A polypropylene flue duct in a boiler ends upward in a round mouth, 66 mm outside, with an open seat 62.2 across and 4.2 deep for a 57 x 3 O-ring, and this part must keep the ring in that seat for good. A fixed spigot of 57.4 mm, growing to 58 higher up, enters from above; the duct slides on it by 3 to 4 mm as it warms to 86 °C, and for cleaning it is lifted 8 mm and swung aside, which leaves 6 mm of free height above the mouth. The yearly quantity is 100,000.

The seat has to be open for the duct to come out of its mould, so a separate ring closes it. I mould it in polypropylene, which welds to the duct.

A skirt 4 mm deep fits over the 66 mm outside and centres the ring for welding. The top is 2 mm thick, well inside the 6 mm available.

The lip reaches in to a bore of 60.2 mm. That covers the outer part of the O-ring but leaves 1.4 mm round the 57.4 mm spigot, and 1.1 mm at its thickest. The bore is only 0.8 mm long before it flares open, so the duct can tilt when it is swung out. A long, close bore would jam on the spigot.

The model, in OpenSCAD:

```openscad
// Flue ring keeper. Welded on the duct's mouth, it closes the groove of the upper ring.

$fn = 192;

WALL = 2;  // of the mouldings

DUCT_R = [36.5, 33];
TOP_SPIGOT_R = 28.7;

// the upper ring lies between two narrow lips, which leave the duct room to swing
RING_SEAT_R = TOP_SPIGOT_R + 2.4;
RING_LIP_R = TOP_SPIGOT_R + 1.4;
RING_LAND = 0.8;
KEEPER_SKIRT = 4;

head = DUCT_R[1];

// A solid of revolution about z, from [radius, z] corners.
module turned(profile) {
    rotate_extrude() polygon(profile);
}

turned([
    [RING_LIP_R, 0],
    [head + 0.05, 0],
    [head + 0.15, -KEEPER_SKIRT],
    [head + WALL, -KEEPER_SKIRT],
    [head + WALL - 0.1, WALL],
    [RING_SEAT_R + 0.2, WALL],
    [RING_LIP_R, RING_LAND],
]);
```
